On each side of a robot, a pinion on a cross shaft turns the gear of a swing arm. One pinion of each pair is itself driven by a servo's gear.

Distances along the shaft are from the robot's middle, in mm.
- Arm gear: 24 teeth, module 1, 20°, face from 30 to 35, axis 24 away.
- Servo gear: 17 teeth, axis 20.5 away, covering the same face.
- Shaft: 5.97 across, with a flat 2.4 from its axis from 21.8 to 35.
- Bush flanges stand at 21.5 and 35.35 and limit the end movement.
- Another gear, 16 across its tips, turns between 25 and 28.5 with its axis 13.6 away.
- A jammed arm puts 4 N m through the pinion.
- Four a robot, 40 a year.

The centre distances fix 24 teeth of module 1. At 4 N m the tooth force is 4 N m / 12 mm = 333 N, or about 200 MPa at the root of a 5 mm face. Acetal would fail, so the pinion is aluminium 7075-T6, with a broached bore and hobbed teeth.

The shaft's flat decides the length. It bears on one half, 1.78 mm wide. Over the full 13.2 mm the edge pressure is about 290 MPa. A bore only as long as the teeth would see about 760 MPa, above the alloy's yield of roughly 500.

So a hub continues inward from the teeth to 21.8 mm. It also spaces the pinion from the inner bush, with 0.3 mm left. Its diameter is 9 mm, which clears the neighbouring gear by 1.1 mm and leaves a 1.5 mm wall round the bore.

The teeth are thinned by 0.12 mm for backlash.

The part in build123d (millimetres):

```python
"""Cross pinion. z runs inward from the outer face."""

import math
from build123d import *

GAP = 0.3  # between the hub and the inner bush's flange
ARM_MODULE = 1
PINION_TEETH = 24
ARM_FACE = 5
BACKLASH = 0.12
PRESSURE_ANGLE = 20
SLEEVE_GEAR_X = 30
AXLE_PLAY = 0.02
CROSS_BUSH = (6, 8, 6, 12, 1)
CROSS_D = 6
CROSS_FLAT = 2.4
PINION_HUB_D = 9
FRAME_X = 18.5
FRAME_T = 2
PINION_X = FRAME_X + FRAME_T + CROSS_BUSH[4] + GAP
UP = (Align.CENTER, Align.CENTER, Align.MIN)


def polar(r, angle):
    return r * math.cos(math.radians(angle)), r * math.sin(math.radians(angle))


def d_bore(d, flat):
    with BuildSketch() as sketch:
        Circle(d / 2)
        with Locations((flat, 0)):
            Rectangle(d, d, align=(Align.MIN, Align.CENTER), mode=Mode.SUBTRACT)
    return sketch.sketch


def gear_outline(module, teeth):
    """Involute spur teeth, the first one on +x."""
    pitch, alpha = module * teeth / 2, math.radians(PRESSURE_ANGLE)
    base, tip, root = pitch * math.cos(alpha), pitch + module, pitch - 1.25 * module
    involute = lambda a: math.tan(a) - a
    half = lambda r: math.degrees((math.pi * module / 2 - BACKLASH) / (2 * pitch) + involute(alpha) - involute(math.acos(base / r)))
    step, mid = 360 / teeth, (base + tip) / 2
    with BuildSketch() as sketch:
        with BuildLine():
            for a in (k * step for k in range(teeth)):
                for way in (-1, 1):
                    Line(polar(root, a + way * half(base)), polar(base, a + way * half(base)))
                    ThreePointArc(*(polar(r, a + way * half(r)) for r in (base, mid, tip)))
                ThreePointArc(polar(tip, a - half(tip)), polar(tip, a), polar(tip, a + half(tip)))
                ThreePointArc(polar(root, a + half(base)), polar(root, a + step / 2), polar(root, a + step - half(base)))
        make_face()
    return sketch.sketch


PINION_L = SLEEVE_GEAR_X + ARM_FACE - PINION_X

with BuildPart() as gear:
    Cylinder(PINION_HUB_D / 2, PINION_L, align=UP)
    chamfer(gear.edges().filter_by(GeomType.CIRCLE).sort_by(Axis.Z)[-1], 0.3)
    extrude(gear_outline(ARM_MODULE, PINION_TEETH), ARM_FACE)
    extrude(d_bore(CROSS_D, CROSS_FLAT + AXLE_PLAY), PINION_L, mode=Mode.SUBTRACT)

result = gear.part
```
